Two blocks carry the pivots of a spring balancer at the back of a robot. Take the pivot axis as datum.

- Bush: bronze, 50 mm bore, 56 mm outside, 40 mm long, pressed in.
- Post: an upright machined face 45 mm ahead of the axis. It is about 36 mm wide at its top, 82 mm above the axis, and 50 mm wide at its bottom, 88 mm below. It has two M16 threads, 30 mm deep, 58 mm above and below the axis.
- Beside the block, the balancer's shoulder needs a flat face to run against, with 0.4 mm of play.
- Load: 18 kN on each block, forward toward the post, tilting up to 27° upward. The pivot rocks slowly.
- Each block must slide onto its pivot from the side before it is screwed on.
- Wet grinding dust.
- 3,000 a year.

The balancer pulls the block against its post, so the iron between bush and post works in compression and the screws only have to stop it from sliding. At 27° the upward share is 18 × sin 27° = 8 kN, which two M16 screws hold by friction.

That allows a compact block with a closed bore, sand-cast in ductile iron. It is as wide as the bush, 40 mm, with both sides milled flat, and the inner one faces the balancer's shoulder. Round the 56 mm bore there are 13 mm of metal, and 17 mm toward the post.

The foot runs past the bore to both sides, 152 mm long. It is 22 mm thick under the screw heads, and its 17.5 mm holes match the threads at 58 mm. The bore is cored and then finished for the press fit.

With plain faces, both ends of the bush would lie open to the wet grinding dust, which would wear out bush and pivot. So the inner face has a groove for a 65 x 4 mm O-ring, 62.6 mm inside, 73 mm outside and 2.8 mm deep. The ring is laid in with grease. It stands 1.2 mm proud and so stays on the balancer's shoulder, which is 75 mm across, even when the gap opens from 0.4 to 0.8 mm. The face stays flat on both sides of the groove, for the shoulder to run against.

The outer face has four M4 threads, 8 mm deep on a 69 mm circle, for a 3 mm cover plate, 80 mm across. The pivot ends flush with that face and can move out by 0.4 mm, so a 1.5 mm gasket under the plate, 58 mm inside, keeps the two apart.

The 17.5 mm holes would let the block shift by 0.75 mm along the pivot. It is therefore set flush with the pivot's end before its screws are tightened and the plate goes on, which leaves the 0.4 mm at the shoulder.

CAD program (CadQuery, mm):

```python
"""Bearing block."""

import math
import cadquery as cq

STOCK, LEAD = 3, 1  # machining stock on castings, lead-in chamfer of seats
CLEAR = {3: 3.4, 4: 4.5, 5: 5.5, 6: 6.6, 8: 9, 10: 11, 12: 13.5, 16: 17.5, 20: 22, 24: 26}
HEAD = {3: 5.5, 4: 7, 5: 8.5, 6: 10, 8: 13, 10: 16, 12: 18, 16: 24, 20: 30}  # ISO 4762
BLOCK_WIDE = 40
BLOCK_FOOT = 45
BLOCK_SCREWS = 58
BLOCK_GROOVE = (73, 62.6, 2.8)  # outside, inside, depth: a 65 x 4 O-ring stands 1.2 proud in it, against the balancer's shoulder
BLOCK_COVER = 69  # circle of the M4 screws that hold the cover plate over the pivot's end


def polar(radius, angle, about=(0, 0)):
    return about[0] + radius * math.cos(math.radians(angle)), about[1] + radius * math.sin(math.radians(angle))


def bearing_block_casting():
    """Bore along z, foot toward +x."""
    high = BLOCK_WIDE + 2 * STOCK
    parting = cq.Plane(origin=(0, 0, high / 2), xDir=(1, 0, 0), normal=(0, 0, -1))
    # the taut line round the barrel and two corners at the foot
    t = math.degrees(math.atan2(31, 26) + math.acos((41 - 8) / math.hypot(26, 31)))
    barrel = (
        cq.Workplane(parting)
        .moveTo(*polar(41, t))
        .threePointArc((-41, 0), polar(41, -t))
        .lineTo(*polar(8, -t, (26, -31)))
        .threePointArc(polar(8, -t / 2, (26, -31)), (34, -31))
        .lineTo(34, 31)
        .threePointArc(polar(8, t / 2, (26, 31)), polar(8, t, (26, 31)))
        .close()
        .extrude(high, taper=1)
    )
    oblong = (
        cq.Sketch()
        .push([(BLOCK_FOOT - 11.5, 0)])
        .rect(29, 2 * BLOCK_SCREWS + 36)
        .reset()
        .vertices()
        .fillet(5)
    )
    foot = cq.Workplane(parting).placeSketch(oblong).extrude(high, taper=1)
    return barrel.union(foot)


# inner face, outer face and foot
faced = cq.Workplane("XY").box(100 + BLOCK_FOOT, 200, BLOCK_WIDE).translate(((BLOCK_FOOT - 100) / 2, 0, 0))
block = bearing_block_casting().intersect(faced)

# bush seat
inner_face = cq.Plane(origin=(0, 0, BLOCK_WIDE / 2), xDir=(1, 0, 0), normal=(0, 0, 1))
block = block.copyWorkplane(cq.Workplane(inner_face)).cskHole(56, 56 + 2 * LEAD, 90)

# screws
rear = cq.Plane(origin=(BLOCK_FOOT - 22 - 5, 0, 0), xDir=(0, 1, 0), normal=(-1, 0, 0))
block = (
    block.copyWorkplane(cq.Workplane(rear))
    .pushPoints([(-BLOCK_SCREWS, 0), (BLOCK_SCREWS, 0)])
    .cboreHole(CLEAR[16], HEAD[16] + 2, 5)
)

# O-ring groove
groove = (
    cq.Workplane("XY", origin=(0, 0, BLOCK_WIDE / 2 - BLOCK_GROOVE[2]))
    .circle(BLOCK_GROOVE[0] / 2)
    .circle(BLOCK_GROOVE[1] / 2)
    .extrude(BLOCK_GROOVE[2] + 0.1)
)
block = block.cut(groove)

# cover threads
thread = (
    cq.Workplane("XZ")
    .polyline([(0, -0.2), (2, -0.2), (2, 8), (3.3 / 2, 8), (3.3 / 2, 10.1), (0, 10.1 + 0.3 * 3.3)])
    .close()
    .revolve(360, (0, 0, 0), (0, 1, 0))
)
for a in (45, 135, 225, 315):
    block = block.cut(thread.translate((*polar(BLOCK_COVER / 2, a), -BLOCK_WIDE / 2)))

result = block
```
